When strap pulls on a toothed foot, this short link wedges the foot down with up to 5.4 kN. The link is pinned by a 4 mm cross pin to a 10 mm shaft, 9 mm out from a bush's end face, and may fill 0.2 to 26 mm outward from that face. The foot hinges on a 3.9 mm pin, 2.4 mm ahead of the shaft and 9.3 mm below it; the pin has a shoulder 20.2 mm out, followed by 3.8 mm of M3 thread. The foot has two ribs, 4 mm wide and rounded to 3 mm about the pin, centred 5.2 and 16.8 mm out. A small coil spring, 5.5 mm across, sits on the pin just inside the outer rib. The foot's plate lies 3.2 mm below the pin and stays level while the link swings up by 38 degrees. 3,000 a year, used on damp docks.

The shape is compact, with a curved outline and deep notches, so it is investment cast in 42CrMo4. It is cast solid, and the shaft's bore is drilled and reamed afterwards. The inner face is left plain for a large gate, which is ground off.

The outline wraps a 10 mm radius round the shaft and 3 mm round the hinge. Between the two holes 2.6 mm of metal remains, and the foot's push only compresses it. Below the hinge the wall is just 1 mm, but it only has to lift the foot.

Two notches take the foot's ribs. The outer one is 7.7 mm wide, with room for the spring; the inner one is 4.4 mm. Three lugs are left to carry the pin, and the outermost holds its thread.

The underside is cut off at an angle. With the link swung up, that flat lies parallel to the foot's plate and just clears it.

CAD program (CadQuery, mm):

```python
"""Gripper leg.

z runs outward along the shaft's axis, x points back and y up. The bush's end face is at z = 25.
"""

from math import acos, asin, atan2, cos, degrees, hypot, radians, sin
import cadquery as cq


def polar(r, angle, about=(0, 0)):
    return about[0] + r * cos(radians(angle)), about[1] + r * sin(radians(angle))


GRIPPER = (111, 25)
SOLE_Y = -52
PAD_TOP = 9
POCKET_FLOOR = 32.5
SHAFT_END_D = 10
LEG_Y, LEG_R, LEG_TOE, LEG_EYE = (-49, -25.2), 10, (-10, -7.3, 3.2), 3
HINGE = (-2.4, -9.3)
HINGE_D, HINGE_SHOULDER, NOTCH_ROOF = 4, -45.2, 3.3
FOOT_SCREW = ((HINGE_D - 0.1, 19.8), (3, 3.8), (2.2, 1.1), (1, 1))  # slides through the lugs, and is screwed into the outer one
LEAN = degrees(atan2(-HINGE[0], -HINGE[1]))
NOTCHES = [(-44, -36.3), (-32.4, -28)]
LEG_PIN_Y, CROSS_PIN = -34, (4, 18)  # spring pin through leg and shaft: diameter, length
PLATE_T = 1
FOOT_T = 2.5
FOOT_DROP = GRIPPER[1] + HINGE[1] - PAD_TOP - PLATE_T  # the empty foot lies flat on the plate
LEVER_L = 51
LEVER_ANGLE = 55.5
ROLLER_D = 15
LEVER_DOWN = degrees(asin((POCKET_FLOOR + ROLLER_D / 2 - GRIPPER[1]) / LEVER_L))
LIFT = LEVER_ANGLE - LEVER_DOWN
LEG_FLAT = hypot(*HINGE) * cos(radians(LEAN + LIFT)) + FOOT_DROP - FOOT_T - 0.1


def level(y):
    """The plane at z = -y: places along the shaft are given as y, which here runs inward."""
    return cq.Workplane("XY", origin=(0, 0, -y))


def belt(workplane, circles):
    """The outline round circles (x, y, r), given anticlockwise."""
    pairs = list(zip(circles, circles[1:] + circles[:1]))
    ways = [degrees(atan2(b[1] - a[1], b[0] - a[0]) - acos((a[2] - b[2]) / hypot(b[0] - a[0], b[1] - a[1])))
            for a, b in pairs]
    outline = workplane.moveTo(*polar(circles[0][2], ways[-1], circles[0]))
    for k, (a, b) in enumerate(pairs):
        turn = (ways[k] - ways[k - 1]) % 360
        outline = (
            outline
            .threePointArc(polar(a[2], ways[k] - turn / 2, a), polar(a[2], ways[k], a))
            .lineTo(*polar(b[2], ways[k], b))
        )
    return outline.close()


def make_leg_blank():
    height = LEG_Y[1] - LEG_Y[0]
    flat = cq.Plane(
        origin=(*polar(LEG_FLAT, LIFT - 90), -LEG_Y[1]),
        xDir=(*polar(1, LIFT), 0),
        normal=(0, 0, 1),
    )
    return (
        belt(level(LEG_Y[1]), [(0, 0, LEG_R), LEG_TOE, (*HINGE, LEG_EYE)])
        .extrude(height)
        .cut(cq.Workplane(flat).center(0, -5).rect(40, 10).extrude(height))  # clears the lifted foot
        .edges("|Z")
        .edges(cq.selectors.NearestToPointSelector((LEG_R, -3, -sum(LEG_Y) / 2)))
        .fillet(4)
        .faces(">Z")
        .edges()
        .chamfer(0.5)
    )


def leg_notch(near, far):
    """Room for the foot's ribs and its spring."""
    roof = [polar(20, angle - LEAN, polar(NOTCH_ROOF, 90 - LEAN, HINGE)) for angle in (0, 180)]
    return (
        level(far)
        .polyline([*roof, *[(x, -40) for x, _ in roof[::-1]]])
        .close()
        .extrude(far - near)
        .edges()
        .filter(lambda e: e.Center().y > -15 and e.Length() > 30)
        .fillet(0.5)
    )


leg = make_leg_blank()
for near, far in NOTCHES:
    leg = leg.cut(leg_notch(near, far))

leg = (
    leg
    .cut(cq.Workplane("XY").circle(SHAFT_END_D / 2).extrude(-SOLE_Y))
    .cut(cq.Workplane("XY").moveTo(*HINGE).circle(FOOT_SCREW[1][0] / 2).extrude(-SOLE_Y))
    .cut(cq.Workplane("XY").moveTo(*HINGE).circle(HINGE_D / 2).extrude(-HINGE_SHOULDER))
    .cut(cq.Workplane("YZ", origin=(-20, 0, -LEG_PIN_Y)).circle(CROSS_PIN[0] / 2).extrude(40))
)

result = leg
```
